- Thumb button on top of a robot's telescopic push handle; pressing it 3 mm unlocks the handle.
- Datum: the handle bar's axis, with z up along the stem and x along the bar. Millimetres.
- It sits in a window of the plastic pod round the bar: x ±22, y −13 to 3.5, corners 3.5. The pod's top is a cylinder of radius 25 about the bar, with a 2.5 wall.
- It pushes a 3 mm steel rod that runs down the stem's axis from z 26.
- A spring 5 mm across, round the rod, pushes the button up with 3 N. The pod must hold it in.
- The stem's tube ends at z 15.5 and may serve as the lower stop.
- Wet hands and cleaning spray; 1,000 a year.

The button is a hollow ABS moulding with a 1.8 mm wall, 0.2 mm clear of the window all round. Its top is curved to a radius of 28 mm about the bar, so it follows the pod and stands 3 mm proud: pressed home, it is almost flush.

Its foot is at z 18.5, exactly 3 mm above the tube's end, which ends the stroke. Upward, two lugs at the foot stop it. They make it 49 mm wide, against a window of 44, and catch under the pod's wall.

A post 5.6 mm thick on the stem's axis, joined to the wall on the +y side, takes the rod in a blind hole 7.5 mm deep, where it is glued. The post's end is also the seat for the 5 mm spring. The sides lean 0.5° so that the part leaves its mould, and all of it opens downward, so the mould needs no slides.

CAD program (CadQuery, mm):

```python
"""Release button."""

import cadquery as cq

TUBES = ((45, 47, 15.5, -318, -54), (38, 40, 12, -298, -50), (34, 36, 10, -256, -48), (30, 32, 8, -230, 15.5))  # width, depth, radius, ends
RELEASE_ROD_D = 3
RELEASE_TRAVEL = 3
RELEASE, RELEASE_PROUD = ((-22, 22), (-13, 3.5), 3.5), 3
BARREL_R = 25
RELEASE_FOOT = TUBES[3][4] + RELEASE_TRAVEL
RELEASE_ROD_TOP = BARREL_R + 1


def release_plan(less):
    (x0, x1), (y0, y1), r = RELEASE
    return (
        cq.Sketch()
        .push([((x0 + x1) / 2, (y0 + y1) / 2)])
        .rect(x1 - x0 - 2 * less, y1 - y0 - 2 * less)
        .reset()
        .vertices()
        .fillet(r - less)
        .reset()
    )


def release_body(inset):
    barrel = cq.Workplane("YZ").circle(BARREL_R + RELEASE_PROUD - inset).extrude(30, both=True)
    return (
        cq.Workplane("XY", origin=(0, 0, RELEASE_FOOT))
        .placeSketch(release_plan(0.2 + inset))
        .extrude(BARREL_R + 5 - RELEASE_FOOT, taper=0.5)
        .intersect(barrel)
    )


def make_release_button():
    """Pressed, it pushes down the rod that unlocks the handle."""
    foot = cq.Workplane("XY", origin=(0, 0, RELEASE_FOOT))
    # these lugs lie under the pod's wall
    lugs = foot.center(0, -4).rect(2 * RELEASE[0][1] + 5, 10).extrude(2)
    boss = (
        cq.Workplane("YX", origin=(0, 0, BARREL_R + 2))
        .circle(5.6 / 2)
        .extrude(BARREL_R + 2 - RELEASE_FOOT, taper=0.5)
    )
    rod_hole = (
        cq.Workplane("XY", origin=(0, 0, RELEASE_FOOT))
        .circle((RELEASE_ROD_D + 0.05) / 2)
        .extrude(RELEASE_ROD_TOP - RELEASE_FOOT)
    )
    return release_body(0).union(lugs).cut(release_body(1.8)).union(boss).cut(rod_hole)


result = make_release_button()
```
